A kitchen tap's spout swings on this part, which joins the spout tube (20 mm outside, 18.2 mm bore, foot at 37 mm) to a socket in the tap's body and seals the water between them. Heights are above the pipe's centre: the socket is 18 mm in bore from 14 to 32 mm, with a lead-in over its top 1.3 mm and an 8 mm water hole in its floor, 4.5 mm off centre; on its rim a wave washer, 18.2 mm inside and 0.7 mm high when fitted, pushes up with 80 N, and a split ring (18.4 mm bore, 1.5 mm thick) must hold the part down under a nut's lip at 35.7 mm, whose hole is 20.4 mm. Two 14.5 x 2 O-rings do the sealing, 100 N may hang 163.5 mm out from the axis, and 50,000 are made a year.

Every feature is round, so it is turned from brass bar and brazed into the tube. The 17.92 mm journal runs almost the socket's full depth, because its length is what resists rocking. It ends 1 mm above the floor, and a wide chamfer opens its 12 mm bore toward the off-centre water hole.

Both O-ring grooves are 14.8 mm across, which squeezes the rings from 2 to 1.6 mm, 20 per cent. They leave 1.4 mm of wall. About 13 of the hung load's 16.4 N m reaches the upper groove: 13,000 / 181 mm³ = 72 MPa.

A 20 mm collar, flush with the tube, rests on the wave washer at 32.7 mm. The groove for the split ring is cut into it, 1.6 mm wide. Above, an 18.05 mm neck laps 8 mm into the tube, with 0.075 mm all round for the braze.

CAD program (CadQuery, mm):

```python
"""Spigot."""

import cadquery as cq

EDGE = 0.3
STUB_TOP = 32
RING_LEAD, RING_LEAD_L = 0.4, 1  # lead-in for O-rings
TUBE_D = 20
TUBE_WALL, TUBE_FOOT = 0.9, 37
BRAZE_PLAY = 0.15
SPIGOT_D, SPIGOT_END, SPIGOT_BORE, SPIGOT_MOUTH_D, SPIGOT_LAP = 17.92, 15, 12, 15, 8
SPIGOT_LAP_D = TUBE_D - 2 * TUBE_WALL - BRAZE_PLAY
SPIGOT_GROOVES, SPIGOT_GROOVE_D, SPIGOT_GROOVE_W = (19, 25), 14.8, 2.65
WAVE_FITTED = 0.7
SPIGOT_COLLAR, SPIGOT_COLLAR_T = STUB_TOP + WAVE_FITTED, 1.5
SPLIT_AT, SPLIT_GROOVE_D, SPLIT_GROOVE_W = SPIGOT_COLLAR + SPIGOT_COLLAR_T, 18.2, 1.6


def radial(*points):
    """Corners of a half section, from (diameter, length) pairs."""
    return [(d / 2, z) for d, z in points]


def groove(d, floor_d, start, width):
    """The ring that a grooving tool takes out of a shaft of diameter d."""
    return cq.Workplane("XY").workplane(offset=start).circle(d / 2 + 1).circle(floor_d / 2).extrude(width)


top = TUBE_FOOT + SPIGOT_LAP
spigot = (
    cq.Workplane("XZ")
    .polyline(radial((SPIGOT_MOUTH_D, SPIGOT_END), (SPIGOT_D - 2 * RING_LEAD, SPIGOT_END), (SPIGOT_D, SPIGOT_END + RING_LEAD_L),
                     (SPIGOT_D, SPIGOT_COLLAR), (TUBE_D, SPIGOT_COLLAR), (TUBE_D, TUBE_FOOT), (SPIGOT_LAP_D, TUBE_FOOT),
                     (SPIGOT_LAP_D, top - EDGE), (SPIGOT_LAP_D - 2 * EDGE, top), (SPIGOT_BORE, top),
                     (SPIGOT_BORE, SPIGOT_END + (SPIGOT_MOUTH_D - SPIGOT_BORE) / 2)))
    .close()
    .revolve(360, (0, 0), (0, 1))
)
for start in SPIGOT_GROOVES:
    spigot = spigot.cut(groove(SPIGOT_D, SPIGOT_GROOVE_D, start, SPIGOT_GROOVE_W))
spigot = spigot.cut(groove(TUBE_D, SPLIT_GROOVE_D, SPLIT_AT, SPLIT_GROOVE_W))

result = spigot
```
